Datum: the slew axis and a flat ring-shaped brake track that faces down.
- Job: press a friction lining on the track to park a slewing arm, with at least 350 N m.
- Track: radius 151 to 176 mm. A bearing ring of radius 150 turns with the shoe, just inside it.
- Lining: phenolic, 5 mm thick, bonded to the shoe's top; friction 0.35, pressure 3 N/mm² at most.
- Thrust: 7 kN upward from a 10 mm pin at radius 160, by springs; air draws the pin back, on a stroke of 4 mm.
- Carrier plate: 15 mm thick, its top 23 mm under the track, with two 10.5 mm guide holes at radius 163, 17 degrees to each side of the pin.
- The shoe must come out sideways with the arm hanging. 40 a year.

With 7 kN and a friction of 0.35, a mean radius of 163 mm gives 400 N m. The shoe is an arc from radius 152 to 174, which stays on the track and clears the bearing ring by 2 mm. It spans 22 degrees to each side, about 2,750 mm², so the lining sees 2.55 N/mm². The middle of that area lies at radius 159, almost over the pin, so the shoe presses evenly.

Each half acts as a cantilever: 3.5 kN at 31 mm on a section of 22 × 15 gives about 130 N/mm². S355 plate of 15 mm carries that. With the lining it fills 20 of the 23 mm and leaves 3 mm to drop clear.

Two M8 threads take shoulder screws from below, whose 10 mm shanks slide in the carrier. With these out and air holding the pin back, the shoe slides away sideways. It is laser-cut, tapped and zinc plated, except where the lining is glued.

The model, in build123d:

```python
"""Brake shoe. It slides on two shoulder screws; with these out, it comes away sideways.

The slew axis is z, and z = 0 is the shoe's underside, 20 mm under the track with the brake on. The pin presses at x = -160.
"""

import math
from build123d import *

def sin(degrees):
    return math.sin(math.radians(degrees))


def cos(degrees):
    return math.cos(math.radians(degrees))


def tan(degrees):
    return math.tan(math.radians(degrees))


SHOE = (348, 304)
SHOE_ANGLE = 22
SHOE_T = 15
SHOE_R = sum(SHOE) / 4
SHOE_SCREW_ANGLE = 17
SHOE_SCREWS = [(-SHOE_R * cos(SHOE_SCREW_ANGLE), side * SHOE_R * sin(SHOE_SCREW_ANGLE)) for side in (-1, 1)]


def shoe_outline():
    """An arc about the slew's axis."""
    outside, inside = SHOE
    with BuildSketch() as outline:
        Circle(outside / 2)
        Circle(inside / 2, mode=Mode.SUBTRACT)
        Polygon((0, 0), (-outside, outside * tan(SHOE_ANGLE)), (-outside, -outside * tan(SHOE_ANGLE)), align=None, mode=Mode.INTERSECT)
        fillet(outline.vertices(), 3)
    return outline.sketch


with BuildPart() as shoe:
    extrude(shoe_outline(), amount=SHOE_T)
    with Locations(*SHOE_SCREWS):
        Hole(8 / 2)

result = shoe.part
```
